A 1 mm motor shaft is too thin to hold an aluminium bell squarely by itself. Design the piece between them.

All heights start at the upper face of the thrust washer, on which this piece runs. The washer is 2.5 mm outside with a 1.1 mm hole. The shaft is a plain ground pin, 0.998 to 1.000 mm, and passes right through. The bell's cap has a 3.000 to 3.004 mm bore; its underside must sit at 0.25 mm and its top comes at 1.95 mm. A propeller is pushed down the shaft from above and shouldn't rub on the cap. Coils begin at 4 mm diameter and end only 0.04 mm below the datum, so stay inside them.

It turns at up to 65,000 rpm, with 1.5 mN m at peak and 0.13 N of lift. There is some oil from the bearings. We need 40,000 pieces a year.

The running face wants a harder metal than aluminium, and the small bore wants one that cuts cleanly. Free-cutting steel 11SMnPb30 gives both. It is turned, the bore is broached to size, and the piece is blackened.

The bore is 0.992 to 0.996 mm, so the shaft is always 0.002 to 0.008 mm tight. At the loosest fit the pressure is about 190 MPa. Over 2.15 mm of length and at a friction of 0.12, that holds some 75 mN m against the 1.5 needed. At the tightest fit the bore yields locally.

A flange 3.5 mm across and 0.25 mm high covers the washer, stays inside the coils and stops the cap at its height. Above it the body is 3.005 to 3.012 mm for a press fit, and ends level with the cap. A 1.7 mm boss stands 0.2 mm higher and stops the propeller clear of the cap.

CAD program (CadQuery, mm):

```python
"""Bell hub. Pressed on the shaft; its flange stands on z = 0, runs on the thrust washer and stops the cap."""

import cadquery as cq

BUSH_FLANGE = 0.25
PRESS = 0.01  # interference on the diameter
LEAD_IN = 0.1  # chamfer at press fits
STATOR_LOW = 3.3
SHEETS = 14
SHEET = 0.2  # thin, as the field turns at 5.5 kHz
STACK = SHEETS * SHEET
STATOR_TOP = STATOR_LOW + STACK
BELL_TOP = 8.6
CAP_RIM = 0.9
CAP_SPIGOT = 0.8
CAP_LOW = BELL_TOP - CAP_RIM - CAP_SPIGOT
SHAFT_D = 1  # seat for 31 mm propellers with a 1 mm bore
SHAFT_SEAT = SHAFT_D - 0.008  # the hub's bore, 0.002 to 0.008 tight on the shaft
WASHER_THICK = 0.3
HUB_D = 3
HUB_LOW = STATOR_TOP + BUSH_FLANGE + WASHER_THICK  # at rest the bell lies on the upper washer
HUB_FLANGE_D = 3.5  # the cap is pressed home on this flange
HUB_BOSS_D, HUB_BOSS = 1.7, 0.2

body = (
    cq.Workplane("XY")
    .circle((HUB_D + PRESS) / 2)
    .extrude(BELL_TOP - HUB_LOW)
    .faces(">Z")
    .edges()
    .chamfer(LEAD_IN)
)
boss = (
    cq.Workplane("XY")
    .circle(HUB_BOSS_D / 2)
    .extrude(BELL_TOP - HUB_LOW + HUB_BOSS)
    .faces(">Z")
    .edges()
    .chamfer(LEAD_IN)
)
hub = (
    cq.Workplane("XY")
    .circle(HUB_FLANGE_D / 2)
    .extrude(CAP_LOW - HUB_LOW)
    .union(body)
    .union(boss)
    .faces(">Z")
    .workplane(origin=(0, 0, 0))
    .hole(SHAFT_SEAT)
    .faces(">Z")
    .edges(cq.selectors.RadiusNthSelector(0))
    .chamfer(LEAD_IN / 2)
)

result = hub
```
